The top of a toy robot's head is a separate part in another colour, and it's the first thing to land when the toy falls on its head: 67 g from 850 mm.

Datum: the midpoint between the ears; x left, y back, z up. The head is a body of revolution about x, with radius 20.1 in the middle, 16.2 at x 16 and 12.2 at x 22. Its two halves, 1.4 thick, end at an arc from z 8 in the middle to 12.2 at x ±22.2, and this part continues their surface. From y 0 their edge falls by 0.6° toward front and back, for draft. The halves are screwed together by 2 mm screws along y at (±15.5, z 6.2). Between them, at each screw, a gap from y −1.2 to 0 is free. A child must find no edge to lift. 200,000 a year.

The screws that close the head can hold this part too, so it needs no fastener of its own. Two lugs, 4.6 wide and 1.16 thick, reach down into the gaps. Each has a 2.2 hole, and the screws trap it.

The shell is black ABS, 1.4 thick like the halves, so that the edges can meet over their full thickness and a blow from above passes into them and not into the lugs. The edge stops 0.05 short of the halves all round, which leaves no gap for a fingernail, and the outside runs flush with the head.

To keep to that 0.05, the edge falls by 0.6° toward front and back as the halves' edges do: the front of the cap is cut to the front half's arc alone, and the back to the back half's. Cut to both arcs at once, the edge would rise by 0.6° where the halves' edges fall, and the gap would grow from 0.05 at y 0 to 0.05 + 2 × 18.4 × tan 0.6° = 0.44 at the middle of the front and back. A fingernail could get in there, and a blow would land on the cap's two ends, near x ±22, and could reach the lugs.

The mould opens upwards. The lugs' holes lie across that direction, so one slide cores both. The gate is on the back edge, away from the face. Its scar must be trimmed flush: if it stood out by more than 0.05, it would hold the cap off the back half and open the gap again.

The model, in FreeCAD:

```python
"""Head cap."""

import math

import FreeCAD as App
import Part
from FreeCAD import Vector

ORIGIN = Vector(0, 0, 0)
X_AXIS = Vector(1, 0, 0)
FRONT = Vector(0, -1, 0)
SIDES = (1, -1)
WALL = 1.4
RIB = 1.2
DRAFT = 0.6
PLAY = 0.1
CLEAR = 2.2
BOSS = 4
SKULL = [(0, 20.1), (8, 19.3), (16, 16.2), (22, 12.2), (26, 9.1)]
CAP_LOW, CAP_END = 8, (22.2, 12.2)
HEAD_SCREWS = [(s * 15.5, 6.2) for s in SIDES]


def slope(degrees=DRAFT):
    return math.tan(math.radians(degrees))


def bar(w, h, length):
    """A rib or block along z, w by h where it starts, that grows by the draft."""
    x, y, grow = w / 2, h / 2, length * slope()
    wedge = Part.makeWedge(-x, 0, -y, -y - grow, -x - grow,
                           x, length, y, y + grow, x + grow)
    return wedge.rotated(ORIGIN, X_AXIS, 90)


def spline(points):
    curve = Part.BSplineCurve()
    curve.interpolate(points)
    return curve.toShape()


def skull_line(inset=0):
    """The head's profile from ear to ear, in (x, radius), that far under its skin."""
    points = [(-x, r) for x, r in SKULL[:0:-1]] + SKULL
    line = spline([Vector(x, r, 0) for x, r in points])
    if not inset:
        return line
    spots = []
    for k in range(13):
        u = line.getParameterByLength(line.Length * k / 12)
        t = line.tangentAt(u)
        spots.append(line.valueAt(u) + Vector(t.y, -t.x, 0) * inset)
    return spline(spots)


def skull(inset=0, start=90, sweep=360):
    """The head as a solid, swept about X from an angle that counts from the back (0) over the crown (90)."""
    line = skull_line(inset)
    a, b = line.valueAt(line.FirstParameter), line.valueAt(line.LastParameter)
    rest = Part.makePolygon([b, Vector(b.x, 0, 0), Vector(a.x, 0, 0), a])
    outline = Part.Wire([line] + rest.Edges)
    return Part.Face(outline).rotated(ORIGIN, X_AXIS, start).revolve(ORIGIN, X_AXIS, sweep)


def crown(side, lift=0):
    """What lies above the edge of the head's front (1) or back (-1) half, which falls toward that side by the draft."""
    x, rise = CAP_END[0], CAP_END[1] - CAP_LOW
    r = (x * x + rise * rise) / (2 * rise)
    cylinder = Part.makeCylinder(r - lift, 100, Vector(0, 50, r), FRONT)
    return cylinder.rotated(ORIGIN, X_AXIS, side * DRAFT).translated(Vector(0, 0, CAP_LOW))


room = skull(WALL, -90)
for x, z in HEAD_SCREWS:
    room = room.cut(bar(BOSS + 0.6, RIB - 0.04, 12).translated(Vector(x, -RIB / 2, z)))

# front and back are cut apart, so that each edge falls with that of the head's half under it
pieces = [skull(0, 90 * side, 180).common(crown(side, PLAY / 2)) for side in SIDES]

cap = pieces[0].fuse(pieces[1]).removeSplitter()
cap = cap.cut(room)
for x, z in HEAD_SCREWS:  # lugs on the head's screws
    w, h, low = BOSS + 0.6, RIB - 0.04, BOSS / 2 + 0.2
    upper = bar(w, h, 5).translated(Vector(x, -RIB / 2, z))
    lower = Part.makeBox(w, h, low, Vector(x - w / 2, -RIB / 2 - h / 2, z - low))
    cap = cap.fuse([upper, lower]).removeSplitter()
    cap = cap.cut(Part.makeCylinder(CLEAR / 2, 4, Vector(x, -RIB / 2 + 2, z), FRONT))

result = cap.removeSplitter()
Part.show(result)
```
